Radio noise must not leave the seam between the two metal halves of an optical module. Please design the seal that closes it electrically.

Datum: the module's rear tip and centreline. The lid has a groove 0.9 wide and 0.53 deep (mm). It runs along x=±7.2 from y=30 to y=49.4 and across at y=49.4, its corners rounded to a centre radius of 1.0. The flat rim of the other half closes on it. At the crossing this rim is the top of a bulkhead, which is open from x=-1.85 to x=1.85 to let the fibre ribbon through. Between y=34 and y=44 that rim is only 0.7 wide, from x=6.9 to x=7.6.

Four small screws close the lid, so the seal must be soft. It stays in the lid while the lid is handled. The case runs from 0 to 70 °C. One per module, 200,000 a year.

Small screws and a narrow rim call for a soft seal with a small section. I use one round bead of conductive silicone, 0.7 in diameter, bonded into the groove.

In a groove 0.53 deep it is squeezed by 0.17, or 24 %. Its section is 0.385 mm² in a groove of 0.477 mm², so it fills 81 % and still has room to spread. The lid can therefore close metal to metal wherever the rim is wider than the groove.

The bead is a single U, so no joint interrupts the two sides and the crossing. It is dispensed into the groove and cures there, on to the plating. The corners follow the groove's 1.0 radius. Over the ribbon's opening the bead meets no rim. It closes the seam on either side, but not the opening itself, which at 3.7 wide holds back only waves below about 40 GHz.

Where the rim is 0.7 wide the bead just covers it, with nothing to spare. The groove overhangs the rim there, by 0.15 inside and 0.05 outside, so no metal meets and the bead alone closes the seam. That stretch is the one to watch when emissions are measured.

CAD program (CadQuery, mm):

```python
"""EMI gasket. One bead along both sides and across the bulkhead."""

import cadquery as cq

BULKHEAD_Y = (47.9, 50.9)
GASKET_D = 0.7
GASKET_X = 7.2
GASKET_Y = (30.0, sum(BULKHEAD_Y) / 2)
GASKET_R = 1.0

path = (
    cq.Workplane("XY")
    .moveTo(-GASKET_X, GASKET_Y[0])
    .lineTo(-GASKET_X, GASKET_Y[1] - GASKET_R)
    .tangentArcPoint((-GASKET_X + GASKET_R, GASKET_Y[1]), relative=False)
    .lineTo(GASKET_X - GASKET_R, GASKET_Y[1])
    .tangentArcPoint((GASKET_X, GASKET_Y[1] - GASKET_R), relative=False)
    .lineTo(GASKET_X, GASKET_Y[0])
    .wire()
)

gasket = (
    cq.Workplane("XZ", origin=(-GASKET_X, GASKET_Y[0], 0))
    .circle(GASKET_D / 2)
    .sweep(path)
)

result = gasket
```
